Design the moving member of a small relief valve. It stays shut while a pump's exhaust filter is healthy and moves down to let gas out when the filter clogs.

Heights in mm above the underside of the valve plate, on the valve's axis:
- Seat: a 90° cone, 15 across at 0, narrowing to a 12 throat that ends at 3.
- Guide: a 4.0 bore from 3 to 9.
- An O-ring 10 x 2 does the sealing, its middle at 0.4 when shut.
- A spring cap with a 4.0 bore slides on from above. Its top is at 23.5, held there by a DIN 6799 clip, size 2.3, 0.6 thick.
- Upward spring pull: 5.7 to 7.1 N over 3 of travel. Gas pushes down with up to 10 N.
- A screw's washer lies 8.5 from the axis below the plate.

It works in oily gas at up to 80 °C and may sit still for months, then must move. 5,000 a year.

A valve that waits for months must not corrode or stick, so I turn it from stainless 303 and let only the O-ring touch the seat.

The ring sits in a groove 10.2 mm in diameter and 2 mm wide. An 11.4 mm lip above it goes into the 12 mm throat with 0.3 mm to spare all round. A 14 mm head, 1.5 mm thick, backs it from below and stays clear of the washer.

The stem is 3.9 mm, which gives 0.1 mm of play in the guide and needs no sliding seal. It runs 1.5 mm past the clip so that the groove has a firm shoulder. At that groove the section is 2.3 mm across, or 4.2 mm², and 10 N gives 2.4 MPa.

Stem, head and both grooves are cut in one chucking, so they run true. The stem's outer half is turned first, while the bar behind it is still stiff.

The model, in build123d:

```python
"""Poppet."""

from build123d import *

BREAK = 0.3
SQUEEZE = 0.6  # added to the valve plate's thickness
PLATE_T = 4 + SQUEEZE
STEP_H = 4.4
STEM_D = 3.9
STEM_END = 1.5
POPPET_RING, RING_Z, RING_GROOVE_D = (10, 2), 0.4, 10.2  # 50 Shore A
POPPET_D, POPPET_T, LIP_D, LIP_T = 14, 1.5, 11.4, 0.8
SPRING_L = 13
CAP_T = 1.5
CLIP, CLIP_GROOVE_W = (2.3, 6, 0.6), 0.7  # DIN 6799
PLATE_H = PLATE_T + STEP_H
RING_LOW, RING_HIGH = RING_Z - POPPET_RING[1] / 2, RING_Z + POPPET_RING[1] / 2
CAP_Z = PLATE_H + SPRING_L
CLIP_TOP = CAP_Z + CAP_T + CLIP[2]
POPPET_LOW, POPPET_TOP = RING_LOW - POPPET_T, CLIP_TOP + STEM_END
POPPET = [(STEM_D - 2 * BREAK, POPPET_TOP), (STEM_D, POPPET_TOP - BREAK), (STEM_D, RING_HIGH + LIP_T), (LIP_D - 2 * BREAK, RING_HIGH + LIP_T),
          (LIP_D, RING_HIGH + LIP_T - BREAK), (LIP_D, RING_LOW), (POPPET_D - 2 * BREAK, RING_LOW), (POPPET_D, RING_LOW - BREAK)]


def half_section(points):
    """The face to revolve, from (diameter, height) pairs."""
    with BuildSketch(Plane.XZ) as section:
        with BuildLine():
            Polyline([(d / 2, z) for d, z in points], close=True)
        make_face()
    return section.sketch


def ring(bore, outside, height):
    with BuildPart() as tube:
        with BuildSketch():
            Circle(outside / 2)
            Circle(bore / 2, mode=Mode.SUBTRACT)
        extrude(amount=height)
    return tube.part


with BuildPart() as poppet:
    revolve(half_section([(0, POPPET_TOP), *POPPET, (POPPET_D, POPPET_LOW), (0, POPPET_LOW)]), Axis.Z)
    # Grooves for the O-ring and the clip
    with Locations((0, 0, RING_LOW)):
        add(ring(RING_GROOVE_D, POPPET_D, POPPET_RING[1]), mode=Mode.SUBTRACT)
    with Locations((0, 0, CLIP_TOP - CLIP_GROOVE_W)):
        add(ring(CLIP[0], POPPET_D, CLIP_GROOVE_W), mode=Mode.SUBTRACT)

result = poppet.part
```
